When a folding arm is parked, its outer beam comes to rest against a rubber buffer on the inner link. This part carries the buffer.

- Link: steel tube 200 mm high with a 6 mm wall and 15 mm corner radii. Its front wall may be drilled and tapped.
- The buffer's tip must stand 75 mm ahead of that wall, at half the link's height.
- Buffer: 50 mm across, 55 mm long, with an M8 stud 16 mm long.
- A beam swung home at walking pace pushes with about 3 kN. This must not dent the wall.
- Nothing may stand out further than the buffer, and hands pass close by.
- The machine works in oil mist; 20 are made a year.

The distance leaves 75 − 55 = 20 mm for the plate, which also gives the 16 mm stud its full thread in a tapped M8 hole.

The wall is the weak neighbour, so the plate has to lead the push to the tube's upper and lower sides. It is 300 mm high at its low end and 375 at the other, more than the tube's 200 everywhere. Taken as a beam over the 170 mm flat, it bends with 3,000 × 170 / 4 = 128 N m, about 10 MPa on 195 × 20 mm less the hole. The height beyond the tube and the taper aren't needed for strength.

It is laser-cut from S235 and painted. Four M6 countersunk screws sit 1 mm below the face, so nothing catches a sleeve. Corners have a 6 mm radius, and the edges are broken on both faces.

CAD program (CadQuery, mm):

```python
"""Parking plate. It lies flat, its back on z = 0 where the link's wall is; Y points up the wall, and the origin is at half the link's height."""

import cadquery as cq

PARK_L = 195
PARK_HIGH = 375
PARK_LOW = 300
PARK_T = 20
PARK_DROP = 15
PARK_SCREWS = [(x, z) for x in (-80, 80) for z in (-65, 65)]
CLEARANCE = {3: 3.4, 4: 4.5, 5: 5.5, 6: 6.6, 8: 9, 10: 11, 12: 13.5, 16: 17.5, 20: 22}
EDGE_BREAK = 0.5  # on the cut edges that a hand meets
PARK_SUNK = 1

plate = (
    cq.Workplane("XY", origin=(0, -PARK_DROP, 0))
    .polyline([
        (-PARK_L / 2, -PARK_HIGH / 2),
        (PARK_L / 2, -PARK_LOW / 2),
        (PARK_L / 2, PARK_LOW / 2),
        (-PARK_L / 2, PARK_HIGH / 2),
    ])
    .close()
    .extrude(PARK_T)
    .edges("|Z").fillet(6)
    .faces("|Z").edges().chamfer(EDGE_BREAK)
)

plate = (
    plate.faces(">Z").workplane(origin=(0, 0, PARK_T))
    .pushPoints(PARK_SCREWS)
    .cskHole(CLEARANCE[6], 2.24 * 6 + 2 * PARK_SUNK, 90)
)

plate = plate.faces(">Z").workplane(origin=(0, 0, PARK_T)).hole(8)

result = plate
```
